Where four leads leave a moving carriage through its side, they need something to hold them and keep them off the metal edges. Datum: the leads' common axis height and the middle of the row.

The leads are 4.25, 6, 6 and 3.3 mm thick, at -13.5, -4.5, 4.5 and 13.5 mm along the side. They come out square to a flat face, each through a channel 6.5 mm wide, then bend down toward an energy chain. They already have their plugs on, the largest about 50 mm wide, so they can't be threaded through closed holes.

The face has M4 threads, 10 deep, at ±30 mm, 1.25 mm below the axis. Another cover begins 6 mm below the axis; there is 18 mm free above it. The leads move with the carriage all day, at up to 10 m/s², in air with fine laser dust. We build 60 carriages a year.

Closed holes are ruled out by the plugs, so each hole has a slit to the top edge, 0.85 of the hole's diameter wide. A lead is pressed down through it, snaps in and stays.

The holes are 4.1, 5.8, 5.8 and 3.1 mm, up to 0.2 mm smaller than the jackets, for a light grip. Their outer mouths are countersunk by 0.6 mm all round, because the leads bend there.

Acetal is smooth against the jackets. It hardly bends in the snap, because the tongues between the slits are about as thick as they are long; the soft jackets give instead, by up to 1.1 mm. The block is 74 mm long to take the M4 screws at ±30 mm, and 8 mm thick. At 11.5 mm high, centred on the leads, it ends just above the cover below.

At 60 a year it is milled from stock: outline, holes and mouths from one side, then the back and the slits.

The model, in build123d:

```python
"""Grommet. Lies flat: x along the carriage's side, y up, z out from the face. Grips the leads and keeps them off the metal edges. They snap in through its slits with their plugs on."""

from build123d import *

def row(n, pitch):
    """n places about zero."""
    return [(k - (n - 1) / 2) * pitch for k in range(n)]


CLEAR = {3: 3.4, 4: 4.5, 5: 5.5, 6: 6.6}
HEIGHT = 120
TABLE_T = 15
TABLE_Z = HEIGHT - TABLE_T
SIDE_Z = 96
ACCESSORY_Z = 100.5
LEAD_D = 6  # the thickest
LEADS = dict(zip(("encoder", "motor", "air", "hall"), zip(row(4, 9), (4.25, LEAD_D, LEAD_D, 3.3))))  # place along the side, diameter
EXIT_W = 6.5
EXIT_Z = TABLE_Z - EXIT_W / 2
GROMMET_T, GROMMET_L, GROMMET_H, GROMMET_YS, MOUTH, SLIT = 8, 74, 2 * (EXIT_Z - SIDE_Z), row(2, 60), 0.6, 0.85
GROMMET_HOLES = [(y, round(d - 0.19, 1)) for y, d in LEADS.values()]  # tight on the jackets
UP = (Align.CENTER, Align.CENTER, Align.MIN)

with BuildPart() as grommet:
    Box(GROMMET_L, GROMMET_H, GROMMET_T, align=UP)
    for y, d in GROMMET_HOLES:
        with Locations((y, 0, GROMMET_T)):
            CounterSinkHole(d / 2, d / 2 + MOUTH, counter_sink_angle=90)
            Box(SLIT * d, GROMMET_H, GROMMET_T, align=(Align.CENTER, Align.MIN, Align.MAX), mode=Mode.SUBTRACT)
    with Locations([(y, ACCESSORY_Z - EXIT_Z) for y in GROMMET_YS]):
        Hole(CLEAR[4] / 2)

result = grommet.part
```
